- Ties a raised hood to the side of a receptor arm, so that the arm can be gripped at top and bottom.
- Datum: underside and rear end of the arm; distances forward and up.
- Arm: side wall with its outer face 85 mm from the centre line, and M6 threads 30 and 185 mm forward, at heights of 40 and 160 mm.
- Hood: bent strip 170 mm wide and 6 mm thick, its top face at 244 mm, its front face 215 mm forward, with a 12 mm outside bend.
- Load: the overhanging receptor pulls the hood's top forward with about 2.6 kN, shared by two sides, in any position of a turning gantry.
- The hood must come off the arm for service.
- Within reach of hands. 80 a year.

Each side passes 1.3 kN from the hood's top edge down to the arm. A flat S235 plate does that in its own plane. It's laser-cut from 6 mm, the hood's own thickness, and welded along the strip's edge, then painted.

The outline follows the hood: 215 mm long, up to 244 mm, with a 12 mm corner to match the bend. It starts 1 mm above the arm's underside, so it can't stand proud of the face below.

Four 6.6 mm holes take M6 screws into the arm, so hood and sides come off together. The pull acts 144 mm above the middle of the screws. The worst screw carries about 1.3 / 4 + 1.3 × 144 / (4 × 98) = 0.8 kN, which the friction of a tightened M6 can hold.

CAD program (OpenSCAD, mm):

```openscad
// Hood side.

$fn = 96;
eps = 0.01;

CLEAR_6 = 6.6;  // ISO 273 medium
EDGE_BREAK = 0.3;  // cut edges of sheets too large to tumble are dressed by hand before they are coated
YOKE_HALF = 130;
YOKE_T = 8;
BOOM_T = 6;
HOOD_LENGTH = 215;
HOOD_SCREWS = [for (y = [-30, -185], z = [40, 160]) [y, z]];

HOOD_TOP = 2 * (YOKE_HALF - YOKE_T);

// A polygon; the third number rounds that corner.
corners = [
    [0, 1, 2],
    [0, HOOD_TOP, 2],
    [-HOOD_LENGTH, HOOD_TOP, 2 * BOOM_T],
    [-HOOD_LENGTH, 1, 6]
];

// A disc with both rims chamfered.
module disc(radius, thickness, edge) {
    cylinder(h = thickness, r = radius - edge, center = true);
    cylinder(h = thickness - 2 * edge, r = radius, center = true);
}

module sheet() {
    hull()
        for (c = corners)
            translate([
                c[0] + (c[0] < 0 ? c[2] : -c[2]),
                c[1] + (c[1] < HOOD_TOP ? c[2] : -c[2]),
                0
            ])
                disc(c[2], BOOM_T, EDGE_BREAK);
}

module side() {
    rotate([90, 0, 90])
        difference() {
            sheet();
            for (p = HOOD_SCREWS)
                translate(p)
                    cylinder(h = BOOM_T + 2 * eps, d = CLEAR_6, center = true);
        }
}

side();
```
